Please design the legs for a solar beetle that shuffles along by vibration on smooth tables. One part carries a left and a right foot; the beetle has two of them, front and rear, identical, so 4,000 a year at low cost.

Datum: the centre of the hip it fits under, a flat face 21.5 across and 10 along, 8.1 above the table. The assembly jig has 2.9 pins 5.5 either side of the datum.

At the front pair, a motor boot 5 wide hangs centrally against the same face. Its back end is 3.8 ahead of the datum, and this part should locate it.

The beetle is nose-heavy. Its centre of mass is 2.2 behind the front datum, and the front feet must stand at least 3.4 ahead of that centre. Across, the feet should stand wider than the 25 mm panel above. One foot may take 0.35 N, 158 times a second.

Both feet come from a single strip, so their stance is set by one bending form and not by whoever glues them. It is 0.8 mm PVC, cut lengthwise from the side wall of cable trunking on a steel-rule die, then bent hot at both knees to an inside radius of 0.8 mm.

The bridge is 10 mm long over its middle 19 mm, for a nearly full glue face under the hip, and narrows to 5 mm at the knees. Two 3 mm holes take the jig's pins. A notch 5.2 mm wide and 1.2 mm deep in the front edge holds the back of the boot.

The legs are 7.5 mm long. A splay of 24 degrees sets the feet 29 mm apart, and a forward rake of 12 degrees moves them 1.6 mm ahead of the datum, 3.8 mm ahead of the centre of mass. They end in rounded points. With 0.35 N acting 3.8 mm outside the knee, the stress is 2.5 MPa.

CAD program (build123d, mm):

```python
"""Leg pair. A strip with pointed ends, bent down at both knees. The underside of its bridge is z = 0."""

from math import atan, cos, radians, sin, tan
from build123d import *

PVC = 0.8
CUT_RADIUS = 0.3  # at the corners of the steel rule
LEG_WIDTH, LEG_LENGTH, LEG_POINT, LEG_SPLAY = 5, 7.5, 4, 24
LEG_PITCH, LEG_RAKE = 15, 12  # the feet stand ahead of their knees, under the heavy head
BRIDGE_LENGTH, KNEE_RADIUS = 21.5, 0.8  # two legs are one strip across the trunk
HIP_WIDTH, BRIDGE_PLATE = 10, 19  # the bridge is as wide as its hip over this length
PILOT_X, PILOT_D = 5.5, 3  # two holes through hip and bridge take the gluing jig's 2.9 pins
PLAY = 0.1  # at each side of what lies in a notch
MOTOR_Y = -20.7
CASE_LENGTH = 8
CAP_FLANGE = 0.8
BOOT = 5
BOOT_BACK = 0.6
CAP_BACK = -CASE_LENGTH - CAP_FLANGE
BOOT_BACK_Y = MOTOR_Y - CAP_BACK + BOOT_BACK
LEG_Y = (-LEG_PITCH / 2, LEG_PITCH / 2)
NOTCH_X, NOTCH_Y = BOOT / 2 + PLAY, BOOT_BACK_Y - LEG_Y[0]
BRIDGE_FRONT = [(NOTCH_X, NOTCH_Y), (NOTCH_X, -HIP_WIDTH / 2), (BRIDGE_PLATE / 2, -HIP_WIDTH / 2), (BRIDGE_PLATE / 2, -LEG_WIDTH / 2)]
BRIDGE_REAR = [(BRIDGE_PLATE / 2, LEG_WIDTH / 2), (BRIDGE_PLATE / 2, HIP_WIDTH / 2)]


def leg_outline():
    """Corners of one leg, forward across it and down from the knee. The rounded point ends at LEG_LENGTH."""
    half, rake = LEG_WIDTH / 2, tan(radians(LEG_RAKE))
    rear, front = atan(half / LEG_POINT + rake), atan(half / LEG_POINT - rake)
    apex = LEG_LENGTH + CUT_RADIUS * (cos((rear - front) / 2) / sin((rear + front) / 2) - 1)
    upright = [(-half, 0), (half, 0), (half, apex - LEG_POINT), (0, apex), (-half, apex - LEG_POINT)]
    return [(across + rake * down, down) for across, down in upright]


splay, knee = radians(LEG_SPLAY), Vector(BRIDGE_LENGTH / 2, 0, -KNEE_RADIUS)
outward = Vector(cos(splay), 0, sin(splay))
with BuildPart() as legs:
    with BuildSketch() as bridge:
        Polygon((0, NOTCH_Y), *BRIDGE_FRONT, (knee.X, -LEG_WIDTH / 2), (knee.X, LEG_WIDTH / 2), *BRIDGE_REAR, (0, HIP_WIDTH / 2), align=None)
        fillet(bridge.vertices().sort_by(Axis.X)[2:-2], CUT_RADIUS)
    extrude(amount=PVC)
    with Locations((PILOT_X, 0)):
        Hole(PILOT_D / 2)
    revolve(legs.faces().sort_by(Axis.X)[-1], Axis(knee, (0, 1, 0)), 90 - LEG_SPLAY)
    with BuildSketch(Plane(knee + outward * KNEE_RADIUS, x_dir=(0, -1, 0), z_dir=outward)) as leg:
        Polygon(*leg_outline(), align=None)
        fillet(leg.vertices().sort_by(Axis.Y)[-3:], CUT_RADIUS)
    extrude(amount=PVC)
    mirror(about=Plane.YZ)

result = legs.part
```
